- Gives a blow-moulded HDPE spray tank a true, square seat for one M5 screw.
- Tank side: an outer wall, about 2.8 mm thick, sloping 10.9° to the seat. The tank's 1° mould draft also tilts it sideways under the load cell feet, opposite ways left and right, and makes a slight ridge under the flow meter feet, which sit on the parting line. The wall must not be pierced.
- Seat side: a flat metal or plastic face, square to the screw and 13 mm from the tank wall on the screw's axis. The screw reaches 7 mm past it.
- Two feet stand on load cells and two hold a flow meter on the tank's back. One design for all four.
- Load: each load cell foot presses with a quarter of 20 kg of liquid and some 3 kg of tank, pumps and fittings, about 56 N at rest and 128 N in the hardest climb.
- The screw is undone for service. Chemicals, sun, vibration.
- 80,000 a year.

A blown wall is neither level nor accurate, and a screw can't go through it. A separate foot welded on outside solves both, and only HDPE welds properly to an HDPE tank.

I injection mould it round a knurled brass M5 insert, 8 mm long, because threads in HDPE wouldn't last through repeated service. The plastic closes over the insert's end and leaves about 5 mm on the axis between it and the weld face, 4 mm once welded.

The weld face is cut at 10.9°, so the seat comes out square to the screw. It is a 22 mm disc only 3.5 mm thick, close to the tank's own wall, so both sides heat alike in welding. Below it a 13 mm boss runs down to the seat. At 128 N the boss presses with about 1.2 MPa, low enough for a plastic that creeps. The screw's own pull is not: at only 0.5 N m it is some 500 N, or up to 5 MPa, and it will fade. So the screw needs threadlocker against vibration, renewed at each service. The disc spreads the 128 N over some 380 mm² of tank wall.

A jig holds the seat square while the melt takes up the wall's draft, up to 0.4 mm across the disc. Hot-plate welding takes about 1 mm of height, and would bring the seat of a 13 mm foot that much too near the tank. So the disc has 1 mm to spare on its weld face: the foot is moulded 14 mm high on the axis and welded down to 13 mm, which leaves 2.5 mm of disc.

CAD program (OpenSCAD, mm):

```openscad
// Tank foot. Welded to the tank, to give a screw a square seat. The seat lies at z = 0, the tank above it.

$fn = 96;

DRAFT = 1;
WALL = 2.5;
// x and z of the aircraft's two cross beams; the weld face slopes like the line between them
FRONT = [335, 618];
REAR = [-235, 508];
RAKE = atan2(FRONT[1] - REAR[1], FRONT[0] - REAR[0]);
FOOT_H = 13;  // once welded
MELT = 1;  // stock on the weld face, which the welding takes up


// Holds the insert, and ends above the weld face.
module foot_boss() {
    rotate_extrude()
        polygon([
            [0, 9], [2.5, 9], [2.5, 8], [3, 8], [3, 0],
            [6.5, 0], [7, FOOT_H + 4], [0, FOOT_H + 4]
        ]);
}

// Everything below the weld face, raised by offset.
module below_face(offset) {
    size = 80;
    translate([0, 0, FOOT_H])
        rotate([0, -RAKE, 0])
            translate([-size / 2, -size / 2, offset - size])
                cube(size);
}

intersection() {
    union() {
        difference() {
            cylinder(h = FOOT_H + 4, r1 = 11 - (FOOT_H + 4) * tan(DRAFT), r2 = 11);
            below_face(-WALL);
        }
        foot_boss();
    }
    below_face(MELT);
}
```
